- Purpose: joins two ball-jointed rod ends, so that a crank can tilt a robot's upper body.
- Distance between ball centres: 99 mm.
- Rod ends: male M5, their shanks ending 30 mm from the ball centre and threaded over the last 18 mm. A lock nut 2.5 mm thick goes on each.
- Force: 1,090 N, push and pull.
- The rod swings close to a crank arm. Its surface may be at most 5 mm from the line between the balls.
- Length must be adjustable in small steps at assembly.
- Indoors, partly in the open; no repainting in service.
- 1,000 a year.

This can be plain bar: 9 mm stainless 303, sawn to 60 mm, faced, and tapped M5 at both ends. No turning of the outside is needed, and passivating is finish enough.

With the balls 99 mm apart, each end face lies 19.5 mm from its ball. The shank then enters 10.5 mm of a thread 12 mm deep, and 7.5 mm of thread stays outside for the 2.5 mm lock nut. Half a turn of one rod end changes the length by 0.4 mm.

The diameter fits the 5 mm limit with 0.5 mm to spare. It leaves a 2 mm wall round the threads, where the stress is 1,090 / 44 = 25 MPa. The M5 shanks are the weaker link, at 1,090 / 14.2 = 77 MPa. Buckling is no concern in a bar this short and thick.

CAD program (CadQuery, mm):

```python
"""Waist rod."""

import cadquery as cq

PITCH = {2: 0.4, 2.5: 0.45, 3: 0.5, 4: 0.7, 5: 0.8}
WAIST_ROD = 99  # ball to ball: crank and rod stay over 30 degrees from dead centre at any pitch and roll
ROD_END_FREE = 20
ROD_D, ROD_THREAD = 9, 12


def tapped(body, face, m, depth):
    """Blind threads, with the tap drill's run-on below them."""
    return (
        body.faces(face)
        .workplane(origin=(0, 0, 0))
        .cboreHole(m - PITCH[m], m, depth, depth + 2 * PITCH[m])
    )


WAIST_ROD_HALF = round(WAIST_ROD / 2 - ROD_END_FREE)

rod = cq.Workplane("XY").cylinder(2 * WAIST_ROD_HALF, ROD_D / 2).faces("|Z").edges().chamfer(0.5)
for face in (">Z", "<Z"):
    rod = tapped(rod, face, 5, ROD_THREAD)

result = rod
```
